- This pin hangs under the tail of a catapult carriage. It clamps a track roller to the carriage, and sets how close the shuttle that draws the carriage back can come.
- Datum: the underside of the carriage's plate, on the roller's axis.
- The roller's inner sleeve reaches from 0 to 12 mm below the datum: bore 6 mm, end faces 14.6 mm across.
- An M6 screw comes down through plate and sleeve, and ends 24 mm below the datum.
- The shuttle's flat front face stands 6 mm behind the axis when the two meet. It reaches from 13 to 45 mm below the datum.
- The rail's top is 48 mm below the datum and must stay clear.
- A hook pulls the roller with 2,200 N, 7 mm below the plate.
- Outdoors; 100 a year.

Two jobs settle this pin: a thread that clamps the sleeve, and a side that meets the shuttle 6 mm from the axis. A plain 12 mm cylinder does both, whichever way it is turned when tightened. It is faced, tapped and parted from bright C45 bar, then hardened, tempered and coated.

The hook tries to tip the sleeve with 2,200 × 7 = 15.4 N m. The sleeve's end face stays seated all round only while the pressure's centre lies within (7.3² + 3²) / (4 × 7.3) = 2.13 mm of the axis, so the screw must clamp with more than 15.4 / 2.13 = 7.2 kN. Tightened dry to 10 N m, an M6 screw gives about 8 kN. It has 12 mm of thread in the pin, twice its diameter, and the pin is tapped 14 mm deep so that the screw can't bottom first.

At 22 mm long, the pin closes the 17 mm drilled hole with 5 mm of steel, meets the shuttle over 21 mm of height, and ends 14 mm above the rail. The upper edge has a 0.5 mm chamfer.

The part in build123d (millimetres):

```python
"""Catch pin."""

from functools import cache
from build123d import *

LEAD_IN = 0.5
PITCHES = {2: 0.4, 2.5: 0.45, 3: 0.5, 4: 0.7, 6: 1, 8: 1.25, 10: 1.5, 12: 1.75}
CATCH_D = 12
CATCH_LONG = 22
CATCH_THREAD = (6, 14, 17)


def disc(d, z0, z1, mode=Mode.ADD, at=((0, 0),)):
    with Locations(*[(x, y, (z0 + z1) / 2) for x, y in at]):
        Cylinder(d / 2, abs(z1 - z0), mode=mode)


@cache
def make_catch_pin():
    """Hangs under the carriage's plate, and clamps the catch roller to it; tapped M6. Its top face lies on z = 0, 12 mm below the brief's datum."""
    d, threaded, drilled = CATCH_THREAD
    with BuildPart() as part:
        disc(CATCH_D, -CATCH_LONG, 0)
        chamfer(part.edges().filter_by(GeomType.CIRCLE).sort_by(Axis.Z)[-1], LEAD_IN)
        disc(d, -threaded, 0, Mode.SUBTRACT)
        disc(d - PITCHES[d], -drilled, 0, Mode.SUBTRACT)
    return part.part


result = make_catch_pin()
```
